- Purpose: the upright outer wall of a driverless truck's bumper. It backs a pressure-sensitive rubber edge and lets two safety scanners look out.
- Datum: steering axis at floor level, x toward the forks.
- Rubber edge: 30 mm deep and 50 mm high, bonded outside from 45 mm above the floor. Its lead enters on the left at x 160, 70 mm up.
- Scanners: bodies 96 x 100 mm at x -222, y ±190. Their windows lie 139 to 173 mm up and must see from straight ahead to straight out at each side.
- Inside it: a frame skirt whose front is at x -176 and whose sides reach y ±347 at x 185.
- A flat cover plate closes the top, with its underside 217 mm up.
- Also welded to it: a 5 mm shelf inside, 92 to 97 mm up, which carries the scanners and runs from the front back to x -50; and over the scanners' opening a separate brow of the same curve, from 194 mm up to the cover plate.
- Whole truck, rubber included: at most 1000 mm wide.
- Knocks at walking pace; 600 a year.

A smooth curve suits both the rubber and the rolls, so the band is one strip of 3 mm mild steel, cut flat and then rolled. Welded corner pieces would put seams under the bonded edge.

The front is a bow of 1200 mm radius and the corners have 190 mm. That passes round the scanners and gives 839 mm over the steel, or 899 mm with the rubber. The blank is about 1.61 m long and 172 mm high.

Across the front the strip is cut down to 104 mm above the floor. This leaves 59 mm of steel behind the 50 mm rubber and stays 35 mm below the scanners' windows. The opening runs round each corner until it is level with the scanner's own axis, so the scanner sees straight out sideways. Behind that the wall keeps its full height and carries the cover plate.

A 12 mm hole on the left, hidden by the rubber, takes its lead.

The model, in FreeCAD:

```python
"""Bumper band."""

import math
import FreeCAD as App
import Part
from FreeCAD import Vector

T3 = 3.04
T5 = 4.76
BUMPER_PLAN = (-307, 1200, 12, 190, 0)
PLAN_FLAT = 20  # straight between bow and corner
EDGE_LEAD = (160, 70)
BUMPER_Z, BUMPER_TOP, BUMPER_END = 45, 222, 185
SLOT_Z, SLOT_ANGLE = (104, 194), 48  # foot and head of the scanners' opening, and how far it runs round the corners; the cut runs on to the top, and the brow fills it from the head up


def polar(radius, degrees):
    return Vector(radius * math.cos(math.radians(degrees)), radius * math.sin(math.radians(degrees)), 0)


def corner_centre(shape):
    front, bow, angle, corner, _ = shape
    return Vector(front + bow, 0, 0) + polar(bow - corner, 180 - angle) + polar(PLAN_FLAT, 90 - angle)


def side_y(x, grow, shape):
    """Half the width of a plan outline at x, on its straight side."""
    start = corner_centre(shape) + polar(shape[3] + grow, 90 + shape[4])
    return start.y + (x - start.x) * math.tan(math.radians(shape[4]))


def plan_edges(shape, grow, rear):
    """Bow, corners and sides of a plan outline, grown all round, from the far side's end to the near side's."""
    front, bow, angle, corner, splay = shape
    centre = corner_centre(shape)
    bow_end = Vector(front + bow, 0, 0) + polar(bow + grow, 180 - angle)
    turn = [centre + polar(corner + grow, a) for a in (90 + splay, (270 + splay - angle) / 2, 180 - angle)]
    end = Vector(rear, side_y(rear, 0, shape), 0) + polar(grow, 90 + splay)
    far = [end, *turn, bow_end]
    near = [Vector(p.x, -p.y, 0) for p in far]
    curves = [Part.LineSegment(far[0], far[1]), Part.Arc(far[1], far[2], far[3]), Part.LineSegment(far[3], far[4]),
              Part.Arc(far[4], Vector(front - grow, 0, 0), near[4]),
              Part.LineSegment(near[4], near[3]), Part.Arc(near[3], near[2], near[1]), Part.LineSegment(near[1], near[0])]
    return [c.toShape() for c in curves]


def band(shape, t, rear):
    """The edge of a plate that is rolled to a plan outline, with square ends."""
    outer, inner = plan_edges(shape, 0, rear), plan_edges(shape, -t, rear)
    near_end = Part.makeLine(outer[-1].Vertexes[-1].Point, inner[-1].Vertexes[-1].Point)
    far_end = Part.makeLine(inner[0].Vertexes[0].Point, outer[0].Vertexes[0].Point)
    return Part.Face(Part.Wire([*outer, near_end, *reversed(inner), far_end]))


def scanner_sector():
    """The part of the bumper's plan through which the scanners look."""
    centre = corner_centre(BUMPER_PLAN)
    reach = centre + polar(400, 180 - SLOT_ANGLE)
    corners = [Vector(centre.x, -centre.y, 0), centre, reach, Vector(reach.x, -reach.y, 0)]
    return Part.Face(Part.makePolygon(corners + corners[:1]))


wrap = band(BUMPER_PLAN, T3, BUMPER_END).translated(Vector(0, 0, BUMPER_Z)).extrude(Vector(0, 0, BUMPER_TOP - T5 - BUMPER_Z))
slot = scanner_sector().translated(Vector(0, 0, SLOT_Z[0])).extrude(Vector(0, 0, BUMPER_TOP))
hole = Part.makeCylinder(6, 10, Vector(EDGE_LEAD[0], -side_y(0, 0, BUMPER_PLAN), EDGE_LEAD[1]), Vector(0, 1, 0))
wrap = wrap.cut(slot).cut(hole)

result = wrap
Part.show(result)
```
